When a robot's waist overruns, a steel pin under the turning part strikes a fixed block. This piece goes round the pin and softens the blow. Heights run down from the pin's flange.

- Pin: 35 across, with a root chamfer of 2.5 under the flange. Its axis circles the waist at a radius of 175.
- A cap 40 across closes the lower end, its face 64 below the flange. Steel must not meet the block before the pad is squeezed.
- The block's side spans heights from 38 down past the cap.
- A fixed marker pin, 14 across, stands at a radius of 141, and the pad must swing past it.
- Drive at peak torque presses with 16.8 kN.
- Grease and dust are about; 200 a year.

Polyurethane of 90 Shore A takes repeated squeezing and resists grease. It is sold as tube, so the pad is a sawn length with no mould.

The marker pin sets the outside. Its far side lies at 148, so the pad's radius must stay under 27. An outside of 50 passes it with 2 to spare. It also stands 5 proud of the cap all round, so the block meets the soft wall first.

The bore is 35.5, which slides over the 35 pin by hand and leaves a wall of 7.25. The length of 61 is 3 less than the space between flange and cap. This clears the chamfer at the pin's root, and the cap keeps the pad from dropping off without any glue.

The model, in OpenSCAD:

```openscad
// Stop pad. Z points down along the pin; z = 0 is the end that rests on the cap, 64 below the pin's flange.

$fn = 96;

stop_pad_bore = 35.5;
stop_pad_d = 50;
stop_pad_l = 61;  // the pad swings past the fixed marker pin

eps = 0.01;

module tube(inside, outside, low, high) {
    translate([0, 0, low])
        difference() {
            cylinder(d = outside, h = high - low);
            translate([0, 0, -eps])
                cylinder(d = inside, h = high - low + 2 * eps);
        }
}

tube(stop_pad_bore, stop_pad_d, -stop_pad_l, 0);
```
